- Takes the starter's drive into a car engine's flywheel.
- Datum: the flywheel's axis and its engine-side face, z = 0, with the clutch toward +z.
- Flywheel seat: plain turned iron cylinder, 260.25 mm js7, from z = 0 to a 272 mm shoulder at z = 12; 0.8 mm radius in the corner.
- Starter pinion: 11 teeth, module 2, 20°, shift 0.4, tips 27.6 mm across, axis 154.3 mm from the flywheel's; its ratio needs 140 teeth here.
- The pinion slides in from the engine side, often tooth against tooth, and drives anticlockwise as seen from the clutch.
- Load: 2,000 N at the teeth at stall, about 285 N m.
- Spins at up to 5,000 rpm, -40 to 150 °C, dry and dusty.
- 200,000 a year.

With 140 and 11 teeth of module 2, plain centres would be 151 mm. The missing 3.3 mm is a total shift of 1.65, so this ring takes 1.25: roots at 280 mm, 0.5 mm clear of the pinion's tips, and tips at 289 mm.

The seat has no key, so the ring is shrunk on. A 260 mm bore is 0.25 mm tight, 0.198 mm at worst, while 5,000 rpm opens it by only about 0.05 mm. At 200 °C it grows 0.54 mm and drops on. Chamfers of 1 mm in the bore clear the seat's corner radius.

C45 steel bar is rolled to a hoop, butt welded, turned and hobbed. The teeth are induction hardened against the pinion's knocks, and the bore is ground last to hold the fit. The full 12 mm width keeps root bending near 210 MPa with the load at the tip.

For entry, the tips have a 2 mm bevel on the engine side and each idle flank a 1.5 mm chamfer. The driving flank stays whole below the bevel.

The part in FreeCAD (millimetres):

```python
"""Ring gear."""

from math import acos, atan2, cos, degrees, pi, radians, sin, tan
import FreeCAD as App
import Part
from FreeCAD import Vector

BACK_Z = -37
SHOULDER_Z = -25
RING_D, RING_TEETH, RING_MODULE = 289, 140, 2
RING_PRESSURE_ANGLE, RING_SHIFT, RING_BACKLASH = 20, 1.25, 0.3
RING_ROOT_R, RING_ROOT_CORNER = RING_MODULE * (RING_TEETH / 2 + RING_SHIFT - 1.25), 0.6  # as the hob's tip leaves the root
POINTING, POINTING_CLEAR, POINTING_FOOT_R = 1.5, 0.3, 141  # entry chamfer on each tooth's idle flank, its axis off that flank, and its inner end
RING_BORE, RING_CHAMFER, RING_LEAD_IN = 260, 1, 2
RING_WIDTH = SHOULDER_Z - BACK_Z

ORIGIN, Z_AXIS = Vector(0, 0, 0), Vector(0, 0, 1)


def polar(r, angle):
    return r * cos(radians(angle)), r * sin(radians(angle))


def gap_solid(root_r, left, right, corner):
    """A tooth gap about +x between two flanks that start on the root circle."""
    outline = Part.Wire([
        Part.Arc(left[0], left[1], left[2]).toShape(),
        Part.LineSegment(left[2], right[2]).toShape(),
        Part.Arc(right[2], right[1], right[0]).toShape(),
        Part.Arc(right[0], Vector(root_r, 0, 0), left[0]).toShape(),
    ])
    solid = Part.Face(outline).extrude(Vector(0, 0, RING_WIDTH))
    root_edges = [
        e for e in solid.Edges
        if abs(e.CenterOfMass.z - RING_WIDTH / 2) < 0.001 and e.CenterOfMass.x < left[1].x
    ]
    return solid.makeFillet(corner, root_edges)


def ring_flank(inset=0, foot=RING_ROOT_R):
    """Three points of the involute flank on the +y side of a starter gap about +x, from its foot to past the tip; or of its parallel, so far into the gap."""
    alpha, tip, points = radians(RING_PRESSURE_ANGLE), RING_D / 2 + 1, []
    at_pitch = (pi / 2 - 2 * RING_SHIFT * tan(alpha) + RING_BACKLASH / RING_MODULE) / RING_TEETH
    for r in (foot, (foot + tip) / 2, tip):
        roll = acos(RING_MODULE * RING_TEETH / 2 * cos(alpha) / r)
        half_gap = at_pitch + tan(roll) - roll - tan(alpha) + alpha
        x, y = polar(r, degrees(half_gap))
        dx, dy = polar(inset, degrees(half_gap + roll) - 90)
        points.append(Vector(x + dx, y + dy, 0))
    return points


bore, tip, flank = RING_BORE / 2, RING_D / 2, ring_flank()
idle = [Vector(p.x, -p.y, 0) for p in flank]
entry_axis = [Vector(p.x, -p.y, 0) for p in ring_flank(POINTING_CLEAR, POINTING_FOOT_R)]
gap = gap_solid(RING_ROOT_R, flank, idle, RING_ROOT_CORNER)

# 45 degree groove along +x with a round inner end, open past the tip
entry_run = entry_axis[2] - entry_axis[0]
entry_r, entry_top_r = POINTING + POINTING_CLEAR, POINTING_CLEAR / 2
entry_depth = POINTING + POINTING_CLEAR / 2
entry_section = Part.makePolygon([
    Vector(0, -entry_r, 0), Vector(0, entry_r, 0),
    Vector(0, entry_top_r, entry_depth), Vector(0, -entry_top_r, entry_depth),
    Vector(0, -entry_r, 0),
])
entry_end = Part.makeCone(entry_r, entry_top_r, entry_depth, ORIGIN, Z_AXIS, 180).rotated(ORIGIN, Z_AXIS, 90)
entry = Part.Face(entry_section).extrude(Vector(entry_run.Length, 0, 0)).fuse(entry_end)
entry = entry.rotated(ORIGIN, Z_AXIS, degrees(atan2(entry_run.y, entry_run.x))).translated(entry_axis[0])


def around(tool):
    """The tool at every tooth gap."""
    return [tool.rotated(ORIGIN, Z_AXIS, (180 + 360 * i) / RING_TEETH) for i in range(RING_TEETH)]


profile = Part.makePolygon([Vector(x, 0, z) for x, z in [
    (bore, RING_CHAMFER), (bore + RING_CHAMFER, 0), (tip - RING_LEAD_IN, 0), (tip, RING_LEAD_IN),
    (tip, RING_WIDTH), (bore + RING_CHAMFER, RING_WIDTH), (bore, RING_WIDTH - RING_CHAMFER),
    (bore, RING_CHAMFER),
]])
blank = Part.Face(profile).revolve(ORIGIN, Z_AXIS, 360)
blank = blank.rotated(ORIGIN, Z_AXIS, 180 / RING_TEETH)  # seam in a gap, so that no tooth is split
ring = blank.cut(around(gap)).cut(around(entry))

result = ring
Part.show(result)
```
